Six cylindrical capacitors lie side by side between two flat walls of a power module. Their soldered leads must not carry their weight, so each wall gets one of these parts to hold the cans.

- Cans: 10 to 10.5 mm in diameter, 40 to 41.5 long, 6 g each, axes parallel at 10.8 pitch.
- Gap from wall to can: 1.375 mm for the thinnest can, 1.125 mm for the thickest.
- The walls are thin and bow, so all six cans together should push on a wall with no more than about 20 N.
- Leave the last 5 mm at each end of the cans free for crimps and vents.
- Free flat area on the wall: 42 mm along the cans by 64 mm across them.
- The cans may reach 65 °C. The part must not feed a flame, and should hold for five years.
- Quantity: 6,000 a year, two in each module.

The part has to take up 0.25 mm of difference between cans and still push gently, so it is a very soft foam. Silicone stays springy at 65 °C and comes in flame-retardant grades.

At 2 mm thick, the foam is squeezed 31% by a 10 mm can and 44% by a 10.5 mm one. A 1.5 mm sheet would be squeezed only 8% by the thin can, which is a poor hold.

It is 20 mm wide, along the middle half of the cans, which keeps the force down and the ends free. Its 62 mm length runs 4 mm past the axes of the outer cans, so they press on foam over their whole contact width. The push is estimated at 10 to 15 N and needs a test. The outline is a plain rectangle with 1 mm corners, die-cut from adhesive-backed sheet.

The part in CadQuery (millimetres):

```python
"""Pad."""

import cadquery as cq

CORNER_R = 1
PAD_W, PAD_L, PAD_T = 20, 62, 2  # one on each side of the cells, which squeeze them by a third

pad = (
    cq.Workplane("XY")
    .rect(PAD_W, PAD_L)
    .extrude(PAD_T)
    .edges("|Z")
    .fillet(CORNER_R)
)

result = pad
```
